A drone's camera ball tilts between a motor on one side and a ball bearing on the other. This is the pin on the bearing side.

Measure inward from the bearing's outer face. The bearing is a 685, 5 mm bore, and fills 0 to 5 mm. The camera cradle's cheek has a reamed 5 mm bore from 15 to 21 mm, and an M3 set screw with a 2.3 mm flat point comes in square to it at 18 mm. The pin goes in from outside when the ball is already in its fork. Outside the bearing, a cap leaves 2.6 mm of depth, 9.6 mm across.

The motor alone places the ball sideways, so the pin must not load the bearing along its axis. It mustn't be able to slip inward through it either. A hard landing puts 45 N across the pin. Outdoor use, 150 a year.

The pin has to slide through bearing and cheek by hand and still run true, so it is turned to 4.99 mm in one chucking. Stainless 303 machines well and suits outdoor use.

A head 6.5 mm across and 1.5 mm thick keeps it from slipping through. Its underside stands 0.5 mm off the bearing, so the ball can settle where the motor puts it without an axial load. Under the cap 0.6 mm is left.

The shank is 21.5 mm long and ends flush with the cheek's inner face. At the set screw it is necked to 4.4 mm over a width of 3.2 mm. The flat point alone would fit a neck 2.5 mm wide, but behind it the screw widens at 45°, to 2.9 mm at the shoulders' height of 0.3 mm. In that narrower neck it would jam on the shoulders' edges 0.2 mm short of the floor, and a burr raised there could lock the pin in the bore. At 3.2 mm the point reaches the floor, and any burr that it raises stays below the bore, so the pin can be drawn out again.

From cheek to the bearing's middle is 12.5 mm: 45 × 12.5 / 12.2 mm³ = 46 MPa. The neck is weaker, and its near shoulder is 13.9 mm from the bearing's middle: at most 45 × 13.9 / 8.36 mm³ = 75 MPa. 303 carries both easily.

CAD program (build123d, mm):

```python
"""Tilt axle. It slides through the bearing into the cradle, where a set screw bears on its neck.

z = 0 is the underside of the head, 0.5 mm outside the bearing's outer face; z runs inward.
"""

from build123d import *

UP = (Align.CENTER, Align.CENTER, Align.MIN)
DOWN = (Align.CENTER, Align.CENTER, Align.MAX)
BUSH_EDGE = 0.3
DRIVE_H = 12
FORK_T = 6
FORK_X = 36
TILT_AXLE_D = 4.99
AXLE_HEAD = (6.5, 1.5)
AXLE_NECK = (4.4, 3.2)  # the set screw is 2.9 wide where it passes the shoulders
CRADLE_X = FORK_X - FORK_T - DRIVE_H
MOTOR_CHEEK = 3
AXLE_CHEEK = 6
CRADLE_ROOM = CRADLE_X - MOTOR_CHEEK
TILT_FLOAT = 0.5
TILT_AXLE_L = FORK_X - CRADLE_ROOM + TILT_FLOAT

(head_d, head_h), (neck_d, neck_w) = AXLE_HEAD, AXLE_NECK
with BuildPart() as axle:
    Cylinder(TILT_AXLE_D / 2, TILT_AXLE_L, align=UP)
    Cylinder(head_d / 2, head_h, align=DOWN)
    chamfer([axle.edges().sort_by(Axis.Z)[end] for end in (0, -1)], BUSH_EDGE)
    with BuildSketch(Plane.XY.offset(TILT_AXLE_L - AXLE_CHEEK / 2)):
        Circle(head_d / 2)
        Circle(neck_d / 2, mode=Mode.SUBTRACT)
    extrude(amount=neck_w / 2, both=True, mode=Mode.SUBTRACT)

result = axle.part
```
